This is the pin of a universal joint that lets a patient's standing plate or seat tilt ±15°. Measure from the flat face of the joint's cross block, outwards. The block has a 16 mm reamed bore for the pin; a crossing bore starts 23.3 mm deep. An M6 set screw in the block meets the pin 7.3 mm deep.

Outside, the pin runs directly in a sealed needle bearing, 20 x 26 x 16, centred at 11.7 mm. The bearing is already pressed into a yoke cheek, whose outer face lies at 21.7 mm, and the pin must go in through it. On some pins an angle sensor sits on that face, and a magnet hub, 12 mm across and 6 long, must end at 21.0 mm. All pins are to be alike.

Worst load is 3.5 kN across the bearing. Service must be able to pull the pin out from outside. 1,200 a year.

The needles run on the pin itself, so its surface must be hard and ground. I turn it from 16MnCr5, case-harden the running length and grind it to 19.97 mm.

The inner end is a 15.98 mm shank, thinner than the journal, so the pin slides through the fitted bearing into the block. The journal's own inner edge follows it through, and if sharp it would cut the bearing's seals, so it has a smooth 0.5 mm chamfer. The shank is 18 mm long: past the set screw, and short of the crossing bore. A groove 0.3 deep clears the grinding wheel at the shoulder. It is 2 mm wide with a flat floor, right up to the shoulder, with 0.3 mm radii in its corners. A round floor would make it only 1.4 mm wide at the surface, and a rim 0.3 mm wide would stay at full diameter against the shoulder, where the wheel leaves a fillet that can hold the pin off the block. In the groove the load gives at most about 3,500 x 13.7 / 353 = 136 MPa, which is low for this steel.

The journal ends at 20.5 mm, inside the cheek. A pocket 12.1 mm wide and 5.5 deep puts the magnet hub's face at 21.0 mm. An M6 thread runs through the shank, behind a 6.6 mm clearance hole, so a long screw put in from outside draws the pin. Where there is a sensor, the glued magnet hub covers that hole. The block's bore runs right through, and the pin opposite has no hub: service takes the sensor off, draws the opposite pin first, and drives this one out from there with a 12 mm rod.

CAD program (build123d, mm):

```python
"""Journal."""

from collections import namedtuple
from build123d import *

UP = (0, 0, 1)
DOWN = (0, 0, -1)
FOOTED, HUNG = (Align.CENTER, Align.CENTER, Align.MIN), (Align.CENTER, Align.CENTER, Align.MAX)
CUT = Mode.SUBTRACT
PITCH = {3: 0.5, 4: 0.7, 5: 0.8, 6: 1.0, 8: 1.25, 10: 1.5, 12: 1.75, 16: 2.0}  # ISO metric coarse
CLEAR = {3: 3.4, 4: 4.5, 5: 5.5, 6: 6.6, 8: 9.0, 10: 11.0, 12: 13.5}  # ISO 273 medium
LEAD_IN, RELIEF_W, RELIEF_DEEP = 0.5, 2, 0.3


def facing(point, way):
    return Plane(point, z_dir=way).location


Holes = namedtuple("Holes", "points along d depth blind tap pitch sink ream", defaults=(False, 0, 0, 0, False))


def drilled(d, points, depth, along=DOWN, blind=False, ream=False):
    return Holes(points, along, d, depth, blind, ream=ream)


def tapped(m, points, depth, along=DOWN, blind=False, pitch=None):
    pitch = pitch or PITCH[m]
    return Holes(points, along, round(m - pitch + 0.01, 1), depth, blind, m, pitch)


def full_depth(holes):
    return holes.depth + (3 * holes.pitch if holes.blind else 0)


def drill(*patterns):
    """Cuts hole patterns into the part that is being built."""
    for holes in patterns:
        with Locations(*[facing(point, holes.along) for point in holes.points]):
            if holes.tap:
                Cylinder(holes.tap / 2, holes.depth, align=FOOTED, mode=CUT)
            if holes.blind or not holes.tap:
                Cylinder(holes.d / 2, full_depth(holes), align=FOOTED, mode=CUT)
            if holes.sink:
                Cone(holes.sink / 2, holes.d / 2, (holes.sink - holes.d) / 2, align=FOOTED, mode=CUT)
            if holes.blind:
                with Locations((0, 0, full_depth(holes))):
                    Cone(holes.d / 2, 0, 0.3 * holes.d, align=FOOTED, mode=CUT)


NEEDLE_ID = 20
CROSS_BORE = 16
JOURNAL_D, JOURNAL_L, SHANK_D, SHANK_L = NEEDLE_ID - 0.03, 20.5, CROSS_BORE - 0.02, 18
JOURNAL_HOLES = [drilled(CLEAR[6], [(0, 0, JOURNAL_L)], JOURNAL_L, blind=True), tapped(6, [(0, 0, -SHANK_L)], SHANK_L, UP)]
MAGNET_POCKET = 12.1
MAGNET_SUNK = 5.5


def relief(d, way):
    """A flat-floored undercut on a shank that leaves its shoulder at z = 0, for the quench and the grinding wheel."""
    with BuildPart() as groove:
        with BuildSketch(Plane.XZ):
            with Locations((d / 2 - RELIEF_DEEP + RELIEF_W, way * RELIEF_W / 2)):
                RectangleRounded(2 * RELIEF_W, RELIEF_W, RELIEF_DEEP)  # full width at the shank's surface
        revolve(axis=Axis.Z)
    return groove.part


with BuildPart() as part:
    Cylinder(JOURNAL_D / 2, JOURNAL_L, align=FOOTED)
    chamfer(part.edges().group_by(Axis.Z)[0], LEAD_IN)  # spares the bearing's seals
    Cylinder(SHANK_D / 2, SHANK_L, align=HUNG)
    ends = part.edges().filter_by(GeomType.CIRCLE).group_by(Axis.Z)
    chamfer(ends[0] + ends[-1], 2 * LEAD_IN)
    add(relief(SHANK_D, -1), mode=CUT)
    with Locations((0, 0, JOURNAL_L)):
        Cylinder(MAGNET_POCKET / 2, MAGNET_SUNK, align=HUNG, mode=CUT)
    drill(*JOURNAL_HOLES)

result = part.part
```
